All connections of a robot enter through the rear wall of its cable housing, and this panel is that wall. The opening's frame is 304 mm wide and 416 mm high; from its centre, M5 nuts lie 138 mm to each side, at 60 and 180 mm above and below. The panel carries a power socket with an 80 x 34 mm body and M4 screws on 103 x 32 mm, and two round sockets with 20 mm bodies and M3 screws on a 24 mm square. It also carries an M16 air union, an M5 earth stud, and inside a 180 x 110 mm circuit board with six M3 fixings in two rows of three, on 170 x 100 mm. Heavy plugs are pushed in and pulled out by hand, and coolant mist settles outside. It comes off, fully wired, for repairs. The yearly need is 1,500.

Sockets, earth and board should stay on the panel when it comes off, and be fixed without loose nuts behind it. I therefore use 6 mm steel plate, thick enough to tap directly. An M4 thread gets 1.5 diameters and the M5 earth thread more than seven turns. The plate also stays flat when a heavy plug is pushed home.

The board's holes are centred 70 mm above the middle, in the upper half. The power socket's 84 x 36 mm window lies 130 mm below the middle, with a round socket and the air union on either side. The second round socket sits 30 mm below the middle and 95 mm to one side, under the board's corner.

The outline, the window and the 20.5, 16.5 and 5.5 mm holes are laser-cut in one pass. The threads are then drilled and tapped. Eight screws round the edge hold the panel. It is powder-coated against the mist. Before coating, the threads are plugged and a 12 mm spot round the earth hole is masked on the inner face, because the coating insulates and the earth stud must seat on bare steel.

CAD program (CadQuery, mm):

```python
"""Socket panel."""

import cadquery as cq

CLEARANCE = {3: 3.4, 4: 4.5, 5: 5.5, 6: 6.6, 8: 9, 10: 11, 12: 13.5, 20: 22}


def grid(xs, ys):
    return [(x, y) for x in xs for y in ys]


CENTRE = [(0, 0)]
PANEL_THICK = 6
HOUSING_WIDTH = 304
HOUSING_Z = (32, 448)
HOUSING_HEIGHT = HOUSING_Z[1] - HOUSING_Z[0]
PANEL_SCREWS = grid((-138, 138), (-180, -60, 60, 180))
MOTOR_SOCKET_AT, DATA_SOCKET_AT, IO_SOCKET_AT, AIR_SOCKET_AT, EARTH_AT = (0, -130), (95, -30), (-95, -130), (95, -130), (-60, -180)
MOTOR_SOCKET_WINDOW, MOTOR_SOCKET_SCREWS = (84, 36), grid((-51.5, 51.5), (-16, 16))  # size 16 B panel housing
ROUND_SOCKET_SCREWS = grid((-12, 12), (-12, 12))  # M23 flange socket
BOARD_HOLES = grid((-85, 0, 85), (-50,)) + grid((-85, 0, 85), (50,))
BOARD_AT = (0, 70)
PANEL_CUTS = [([(x + u, y + v) for x, y in places for u, v in pattern], size)
              for places, pattern, size in (([MOTOR_SOCKET_AT], MOTOR_SOCKET_SCREWS, 4), ([EARTH_AT], CENTRE, 5),
                                            ([DATA_SOCKET_AT, IO_SOCKET_AT], ROUND_SOCKET_SCREWS, 3), ([BOARD_AT], BOARD_HOLES, 3))]


def block(length, width, corner):
    return cq.Workplane("XY").box(length, width, PANEL_THICK, centered=(True, True, False)).edges("|Z").fillet(corner)


(x, y), (length, width) = MOTOR_SOCKET_AT, MOTOR_SOCKET_WINDOW
panel = block(HOUSING_WIDTH, HOUSING_HEIGHT, 3).cut(block(length, width, 2).translate((x, y, 0)))

for points, d in [(PANEL_SCREWS, CLEARANCE[5]), ([DATA_SOCKET_AT, IO_SOCKET_AT], 20.5), ([AIR_SOCKET_AT], 16.5)] + PANEL_CUTS:
    panel = panel.faces(">Z").workplane(origin=(0, 0, 0)).pushPoints(points).hole(d)

result = panel
```
